This is one of two folding blades on a drone propeller that turns clockwise, seen from above. It swings on a 12 mm pin, 30 mm from the motor's shaft, between two 30 mm washers that stand 12 mm apart; the datum is the pin's axis, midway between them. Around the pin the blade must enclose a finished core of PA6-GF30 and join it firmly: a sleeve 15.2 mm across, a flange of 27 x 3 mm, and a thin tongue reaching 45 mm along the span, with two 3 mm holes. A notch in the sleeve's upper end, 2 mm wide and 1 mm deep on the side toward the tip, clocks the core in the blade's mould. The pair should lift 109 N at 3,000 rpm for 4.2 N m, and 223 N at 4,300 rpm. Neighbouring rotor axes are about 1,190 mm away. Spray, grit and sun are constant. The yearly need is 6,000.

Lift at low torque calls for a long blade: the tip lies 427 mm from the pin, making a 914 mm propeller. At 4,300 rpm the tip moves at 206 m/s, still well below the speed of sound.

The blade is moulded over the core in the same PA6-GF30, so that the two can fuse. For that the core must go in dry, and hot enough to be still at about 170 °C when the mould fills: melt at 280 °C then meets it at about (280 + 170) / 2 = 225 °C, just above the nylon's melting point of 220 °C. On a cold core it would set without fusing. The core also keeps this shot thin enough not to leave voids in the 12 mm eye. The gate sits at the eye's back, which lays the fibres along the span.

Its own mass pulls with about 3.2 kN at full speed, or 3,200 / (12 × 12) = 22 MPa on the pin. The eye is therefore 32 mm across, and the section thins from 8.6 mm at the root to 1.7 mm at the tip. The chord is widest, 71.5 mm (68 mm seen from above), at 115 mm out; pitch falls from 18° there to 8° at the tip. I estimate 43 MPa in the neck, which a spin and fatigue test has to confirm.

The model, in build123d:

```python
"""CW blade."""

import math
from build123d import *

PIVOT_D = 12
BLADE_EYE_D = 32
BLADE_EYE = 12
BLADE_GATE, BLADE_GATE_X = 5, BLADE_EYE_D / 2 + 0.2
BLADE_ROWS = [(8, 12, 12, 0, 8.6), (20, 16, 18, 3, 8), (45, 18, 24, 13, 5.6), (80, 24, 36, 18, 4.8), (115, 26, 42, 18, 4.4), (180, 25, 36, 14, 4),
              (270, 21, 24, 11, 3.3), (350, 16, 15, 9.5, 2.7), (400, 9, 11, 8.5, 2.1), (427, 3, 6, 8, 1.7)]
CORE_ROWS = [(9, 9, 2.8), (10, 8, 2.4), (10, 3, 1)]  # the root's core at the first three sections: to the leading side, to the trailing side, thickness
CORE_D, CORE_T, CORE_HUB_D, CORE_KEYS, CORE_KEY_D, CORE_GATE = 27, 3, 15.2, ((26, 2), (36, 3)), 3, 2
BLADE_DROOP, DROOP_FROM = 1, 45  # at rest the blade hangs by this angle; in flight its tip rises by 20
Z = Vector(0, 0, 1)


def rod(at, along, d, length, draft=0):
    """A round pin that narrows by its draft on the way from at."""
    plane = Plane(Vector(at), z_dir=Vector(along))
    return Solid.make_cone(d / 2, d / 2 - length * math.tan(math.radians(draft)), length, plane) if draft else Solid.make_cylinder(d / 2, length, plane)


def brick(x0, x1, y0, y1, z0, z1):
    return Solid.make_box(x1 - x0, y1 - y0, z1 - z0, Plane((x0, y0, z0)))


def outline(corners, plane=Plane.XY):
    """A flat face through corners (u, v) or (u, v, radius)."""
    if sum(a[0] * b[1] - a[1] * b[0] for a, b in zip(corners, [*corners[1:], corners[0]])) < 0:
        corners = corners[::-1]
    spots, edges, ends = [Vector(c[0], c[1]) for c in corners], [], []
    for k, c in enumerate(corners):
        a, b = (spots[k - 1] - spots[k]).normalized(), (spots[(k + 1) % len(spots)] - spots[k]).normalized()
        r, half = c[2] if len(c) > 2 else 0, math.radians(a.get_angle(b)) / 2
        ends.append((spots[k] + a * r / math.tan(half), spots[k] + (a + b).normalized() * (r / math.sin(half) - r), spots[k] + b * r / math.tan(half)) if r else (spots[k],) * 3)
    for k, (start, middle, end) in enumerate(ends):
        if (end - start).length > 1e-6:
            edges.append(Edge.make_three_point_arc(start, middle, end))
        if (ends[(k + 1) % len(ends)][0] - end).length > 1e-6:
            edges.append(Edge.make_line(end, ends[(k + 1) % len(ends)][0]))
    return plane * Face(Wire(edges))


def turned(profile, axis=Axis.Z):
    """A body of revolution from (radius, place along the axis)."""
    return Solid.revolve(outline(profile, Plane.XZ) if axis == Axis.Z else outline([(p[1], p[0], *p[2:]) for p in profile]), 360, axis)


def blade_drop(x):
    return max(x - DROOP_FROM, 0) * math.tan(math.radians(BLADE_DROOP))


def camber_line(y, x, lead, trail, pitch, thick):
    """The height of a section's middle, y ahead of the blade's axis."""
    s = (lead - y) / (lead + trail)
    return y * math.tan(math.radians(pitch)) - blade_drop(x) + thick * s * (1 - s) * min(pitch / 7, 1)


def blade_section(x, lead, trail, pitch, thick, hand):
    """A cambered aerofoil with narrow lands at both edges."""
    sides = []
    for up in (1, -1):
        spots = []
        for s in (0, 0.03, 0.12, 0.3, 0.55, 0.8, 1):
            y, land = lead - s * (lead + trail), 1.2 - 0.4 * s
            spots.append(Vector(x, hand * y, camber_line(y, x, lead, trail, pitch, thick) + up * (land + (thick - 1.1) * 2.6 * math.sqrt(s) * (1 - s)) / 2))
        sides.append(spots)
    top, bottom = sides
    steps = [0, 0.06, 0.16, 0.33, 0.56, 0.8, 1]
    return Wire([Edge.make_spline(top, parameters=steps), Edge.make_line(top[-1], bottom[-1]), Edge.make_spline(bottom[::-1], parameters=[1 - s for s in steps[::-1]]), Edge.make_line(bottom[0], top[0])])


def core_chords(hand):
    """Both edges of the core's tongue on the camber line, and its thickness, at each section."""
    return [(*[Vector(row[0], hand * y, camber_line(y, *row)) for y in (lead, -trail)], thick) for row, (lead, trail, thick) in zip(BLADE_ROWS, CORE_ROWS)]


def core_notch():
    """On the side that the pin doesn't load; it clocks the core in the blade's mould."""
    return brick(0, CORE_HUB_D / 2, -1, 1, BLADE_EYE / 2 - 1, BLADE_EYE / 2)


def blade_core(hand):
    """The first shot of the blade's root, in the same nylon: the eye's bore, a flange, and a tongue with two keying holes that runs out in the neck."""
    bore, hub = PIVOT_D / 2 + 0.1, CORE_HUB_D / 2
    half = [(bore, BLADE_EYE / 2), (hub - 0.1, BLADE_EYE / 2), (hub, CORE_T / 2), (CORE_D / 2, CORE_T / 2)]
    with BuildPart() as core:
        add(turned([*half, *[(r, -z) for r, z in half[::-1]]]))
        add(Solid.make_loft([Wire.make_polygon([a + Z * t / 2, b + Z * t / 2, b - Z * t / 2, a - Z * t / 2]) for a, b, t in core_chords(hand)], ruled=True))
        add([core_notch(), *[rod((x, hand * y, -BLADE_EYE / 2), Z, CORE_KEY_D, BLADE_EYE) for x, y in CORE_KEYS]], mode=Mode.SUBTRACT)
    return core.part


def core_as_moulded(hand):
    """With the stub that is left of its gate."""
    return blade_core(hand) + brick(-CORE_D / 2 - 0.1, 1 - CORE_D / 2, *[end * CORE_GATE / 2 for end in (-1, 1)] * 2)


def blade_outside(hand):
    with BuildPart() as one:
        add(Solid.make_loft([blade_section(*row, hand) for row in BLADE_ROWS]))
        add(turned([(PIVOT_D / 2 + 0.1, -BLADE_EYE / 2), (BLADE_EYE_D / 2 - 0.2, -BLADE_EYE / 2), (BLADE_EYE_D / 2, 0), (BLADE_EYE_D / 2 - 0.2, BLADE_EYE / 2), (PIVOT_D / 2 + 0.1, BLADE_EYE / 2)]))
        add(brick(-BLADE_GATE_X, 1 - BLADE_GATE_X, *[end * BLADE_GATE / 2 for end in (-1, 1)] * 2))  # a land for the gate
        add(core_notch(), mode=Mode.SUBTRACT)
    return one.part


hand = -1

with BuildPart() as one:
    add(blade_outside(hand))
    add(core_as_moulded(hand), mode=Mode.SUBTRACT)

result = one.part
```
